Small screws and fittings would be lost in the sludge of a parts washer. A loose basket holds them under the stream of water-based cleaner.

- Parts down to 8 mm across must stay in.
- It stands anywhere on a flat work shelf of 436 x 455 mm. The shelf's 8 mm holes are 35 mm apart and only in its middle, so the basket may stand where there are none.
- Up to 12 L/min falls into it and must drain without overflowing.
- With the washer's lid shut, the lid's stay hangs 68 mm above the shelf; the basket may stay in place under it.
- Load: at worst all 15 kg of parts the washer takes.
- Lifted out with wet, oily hands.
- One per washer, 20,000 a year.

Holes of 6 mm keep back anything 8 mm across. There are 24 of them in the floor, 679 mm² in all. At 12 L/min the cleaner leaves at 0.29 m/s, which takes roughly 12 mm of standing depth with clear holes, against 60 mm of wall.

Drained cleaner also needs a way out below. The shelf has few holes, so a flat floor lying on it would be sealed. Four pressed feet lift the basket by 2 mm. With them it is 62 mm high and passes under the shut lid's stay.

The basket is drawn from 0.76 mm DC01, perforated and powder-coated: one piece, with no wire ends or seams to catch small parts. At 206 x 136 mm it leaves most of the shelf free for larger work. Corner and floor radii of 22 and 8 mm suit the draw.

An 8 mm flange round the top stiffens the thin wall and gives wet fingers something to lift by. Left as trimmed, its edge would be square and 0.76 mm thick, with a burr that can cut those fingers, the more so with 15 kg in the basket. So the edge is deburred and rounded to at least 0.3 mm on both sides before coating; 0.38 mm would make it fully round.

The part in CadQuery (millimetres):

```python
"""Basket."""

from math import radians, tan
import cadquery as cq

G22 = 0.76
DIE_R, EMBOSS_SLOPE = 4, 30  # inside radius at the drawn flange, slope of the pressed feet's walls in degrees
TRIM_R = 0.3  # least rounding of the flange's trimmed edge, above and below; deburr before coating
BASKET = dict(length=190, width=120, corner=22, depth=60, edge=8, t=G22, flange=8)
BASKET_HOLE = 6
BASKET_GRID = (20, 20, 6, 4)
BASKET_FEET, BASKET_FOOT = (144, 74, 2, 2), 2


def block(length, width, corner, height, z=0):
    """A block with rounded upright edges, standing on height z."""
    return (
        cq.Workplane("XY", origin=(0, 0, z))
        .rect(length, width)
        .extrude(height)
        .edges("|Z")
        .fillet(corner)
    )


def drawn(length, width, corner, depth, edge, t, flange):
    """A drawn pan on z = 0 by its outside sizes, with an outward flange."""
    rim = (
        block(length + 2 * flange, width + 2 * flange, corner + flange, t, depth - t)
        .faces("|Z")
        .edges()
        .fillet(TRIM_R)
    )
    cavity = (
        block(length - 2 * t, width - 2 * t, corner - t, depth - t, t)
        .faces("<Z")
        .edges()
        .fillet(edge - t)
    )
    x, y = length / 2 + 1, width / 2 + 1
    under_rim = cq.selectors.BoxSelector(
        (-x, -y, depth - t - 0.1), (x, y, depth - t + 0.1), boundingbox=True
    )
    mouth = cq.selectors.BoxSelector(
        (-x, -y, depth - 0.1), (x, y, depth + 0.1), boundingbox=True
    )
    return (
        block(length, width, corner, depth - t)
        .faces("<Z")
        .edges()
        .fillet(edge)
        .union(rim)
        .edges(under_rim)
        .fillet(DIE_R)
        .cut(cavity)
        .edges(mouth)
        .fillet(DIE_R + t)
    )


def pad(length, width, corner, height):
    """A flat top of these sizes on sloping walls."""
    out = height / tan(radians(EMBOSS_SLOPE))
    base = cq.Sketch().rect(length + 2 * out, width + 2 * out).vertices().fillet(corner + out)
    top = cq.Sketch().rect(length, width).vertices().fillet(corner)
    return (
        cq.Workplane("XY")
        .placeSketch(base, top.moved(cq.Location(cq.Vector(0, 0, height))))
        .loft(ruled=True)
    )


holes = True

foot = pad(10, 10, 4, BASKET_FOOT).rotate((0, 0, 0), (1, 0, 0), 180).val()
feet = (
    cq.Workplane("XY")
    .rarray(*BASKET_FEET)
    .eachpoint(lambda loc: foot.moved(loc), combine=False)
)

result = drawn(**BASKET).union(feet).cut(feet.translate((0, 0, G22)))
if holes:
    result = result.cut(
        cq.Workplane("XY").rarray(*BASKET_GRID).circle(BASKET_HOLE / 2).extrude(4, both=True)
    )
```
